Behind a servo motor's resolver is a chamber that must be shut to IP65 and opened for service. The cover sits flush in a square recess 52.4 mm wide and 2.5 mm deep, with 3.4 mm corner radii. From the recess floor, measured inward, the chamber is 45 mm across, with a mouth flared to 46 mm. The shaft's end comes to 1 mm from the floor and its 15 mm lock nut to 2.5 mm; a small connector lies 6.1 mm away. Four M3 threads wait at (±19, ±21) mm from the axis. The air inside may warm from 20 to 120 °C. Yearly need: 600.

Warm air in a closed chamber gains about 34 kPa, which on a 45 mm circle is 54 N. That is little for four M3 screws, so sealing and removal decide the shape.

I turn the spigot from square 6061 bar, then mill the 52 mm outline and the holes. No die pays at 600 a year. The spigot is 44.97 mm across and 5 mm long, which stops 1.1 mm short of the connector. Its groove, 2 mm wide with a 42.6 mm root, squeezes a 1.5 mm O-ring by 20%. A 24 mm bore clears the nut.

The plate is 2.5 mm thick, so it lies flush, and the screws are countersunk. A flush cover held by an O-ring gives nothing to pull on. Two M3 tapped holes at (12.5, 23) and (-12.5, -23) therefore take the cover's own screws, which push on the recess floor and jack it off. They lie outside the seal.

The part in build123d (millimetres):

```python
"""Rear cover."""

import math
from build123d import *

FRAME = 55
SEAL_LEAD_IN = 0.8
SLIP = 0.03
CLEAR_M3 = 3.4
REAR_RING_ID = 42
RING_STRETCH = 0.6
RING_GROOVE = 2
RING_LAND = 1.4
REAR_RING_ROOT = REAR_RING_ID + RING_STRETCH
CAVITY_D = 45
COVER_W = 52
COVER_R = 3.4
COVER_T = 2.5
COVER_SPIGOT_L, NUT_ROOM_D = 5, 24
COVER_X = 19
COVER_Y = 21
SUNK_HEAD_D = 6.72
JACK_X, JACK_Y = 12.5, 23  # two tapped holes outside the O-ring take the cover's own screws, which jack it off the recess's floor


def corners(x, y):
    return [(x, y), (-x, y), (-x, -y), (x, -y)]


COVER_SCREWS = corners(COVER_X, COVER_Y)
JACK_HOLES = [(JACK_X, JACK_Y), (-JACK_X, -JACK_Y)]


def chamfered(outline):
    """A turned outline as (diameter, z), with its chamfers worked in."""
    points = []
    for k, (d, z, *size) in enumerate(outline):
        if not size:
            points.append((d, z))
            continue
        for other in (outline[k - 1], outline[(k + 1) % len(outline)]):
            share = size[0] / math.hypot((other[0] - d) / 2, other[1] - z)
            points.append((d + (other[0] - d) * share, z + (other[1] - z) * share))
    return points


def half_section(outline, plane=Plane.XZ):
    with BuildSketch(plane) as sketch:
        with BuildLine():
            Polyline([(d / 2, z) for d, z in chamfered(outline)], close=True)
        make_face()
    return sketch.sketch


def ring_section(bore, outside, start, end, edge=None):
    broken = (edge,) if edge else ()
    return half_section([(d, z, *broken) for d, z in ((bore, start), (outside, start), (outside, end), (bore, end))])


def square(z, radius, width=FRAME):
    with BuildSketch(Plane.XY.offset(z)) as sketch:
        RectangleRounded(width, width, radius)
    return sketch.sketch


def rear_face(z, *places):
    """Places on a face that looks rearward."""
    return [Location((x, y, z), (180, 0, 0)) for x, y in places]


def ring_groove(end, way):
    """The z range of a spigot's O-ring groove; way points from the spigot's end to its shoulder."""
    return sorted((end + way * (RING_LAND + 0.2), end + way * (RING_LAND + 0.2 + RING_GROOVE)))


COVER_SPIGOT = [(NUT_ROOM_D, COVER_SPIGOT_L), (CAVITY_D - SLIP, COVER_SPIGOT_L, SEAL_LEAD_IN), (CAVITY_D - SLIP, 0)]

with BuildPart() as cover:
    extrude(square(0, COVER_R, COVER_W), amount=-COVER_T)
    revolve(half_section([*COVER_SPIGOT, (NUT_ROOM_D, 0)]), Axis.Z)
    revolve(ring_section(REAR_RING_ROOT, CAVITY_D + 1, *ring_groove(COVER_SPIGOT_L, -1)), Axis.Z, mode=Mode.SUBTRACT)
    with Locations(*rear_face(-COVER_T, *COVER_SCREWS)):
        CounterSinkHole(CLEAR_M3 / 2, SUNK_HEAD_D / 2, COVER_T, 90)
    with Locations(*JACK_HOLES):
        Hole(3 / 2)

result = cover.part
```
